Design the visible side panel that leads the eye from a packer's step up to the light strip along a vehicle's flank, and takes the scrapes there.

- Coordinates: y back from the deck's front edge, z up from the ground.
- It lies on a flat steel plate with M5 threads at (470, 665), (690, 660) and (960, 810).
- The step's tube ends at y 360, z 595 to 630.
- The main beam's end at y 1,050 stands 12 mm proud of the plate. The flank strip starts at y 1,063 and covers z 790 to 868.
- Plants brush past below z 500.
- It carries no load but a knock from a boot or crate. It must come off for repainting.
- Mud, sun, washing. Twelve a year.

With a plate behind it, this panel needs little stiffness of its own: 2 mm mild steel, laser-cut flat and powder coated white. At a dozen a year, a pressed shape would never repay its tool.

The outline is a crescent. It starts as a 16 mm tip at y 364, 4 mm clear of the step's tube. An upper arc of 900 mm radius sweeps to the back end, which is 70 mm high, from z 790 to 860, close to the strip's own height. It stops at y 1,046, because the beam's end stands proud and the panel couldn't pass it. The lower edge runs level at z 602, above the plants, then rises in a 480 mm arc.

Three 5.5 mm clearance holes match the threads. Since the part is flat, one blank fits both flanks.

CAD program (FreeCAD, mm):

```python
"""Wheel guard. The white crescent that sweeps from the step up to the flank strip."""

import math

import FreeCAD as App
import Part
from FreeCAD import Vector

CLEAR = {3: 3.4, 4: 4.5, 5: 5.5, 6: 6.6, 8: 9, 10: 11, 12: 13.5, 16: 17.5}
BOX_Y = 1050
STRIP_Z = 790
STRIP_HIGH = 78
DECK_Z = 630
STEP_DEEP = 360
GUARD_SCREWS = ((470, 665), (690, 660), (960, 810))  # y, z
HOOD = 2


def point(y, z):
    """A point on the inner side of the guard."""
    return Vector(-HOOD / 2, y, z)


def radius_arc(start, end, radius):
    """The short arc between two points; it bulges to the left for a positive radius."""
    chord = end - start
    sagitta = abs(radius) - math.sqrt(radius**2 - (chord.Length / 2) ** 2)
    left = Vector(0, -chord.z, chord.y).normalize()
    middle = (start + end) * 0.5 + left * math.copysign(sagitta, radius)
    return Part.Arc(start, middle, end).toShape()


tip, foot, top = point(STEP_DEEP + 4, DECK_Z - 28), point(720, DECK_Z - 28), STRIP_Z + STRIP_HIGH - 8
nose = point(STEP_DEEP + 4, DECK_Z - 12)
strip_low, strip_top = point(BOX_Y - 4, STRIP_Z), point(BOX_Y - 4, top)

outline = Part.Wire([
    Part.LineSegment(nose, tip).toShape(),
    Part.LineSegment(tip, foot).toShape(),
    radius_arc(foot, strip_low, 480),
    Part.LineSegment(strip_low, strip_top).toShape(),
    radius_arc(strip_top, nose, -900),
])
guard = Part.Face(outline).extrude(Vector(HOOD, 0, 0))

for y, z in GUARD_SCREWS:
    guard = guard.cut(Part.makeCylinder(CLEAR[5] / 2, HOOD + 2, Vector(-HOOD / 2 - 1, y, z), Vector(1, 0, 0)))

result = guard
Part.show(result)
```
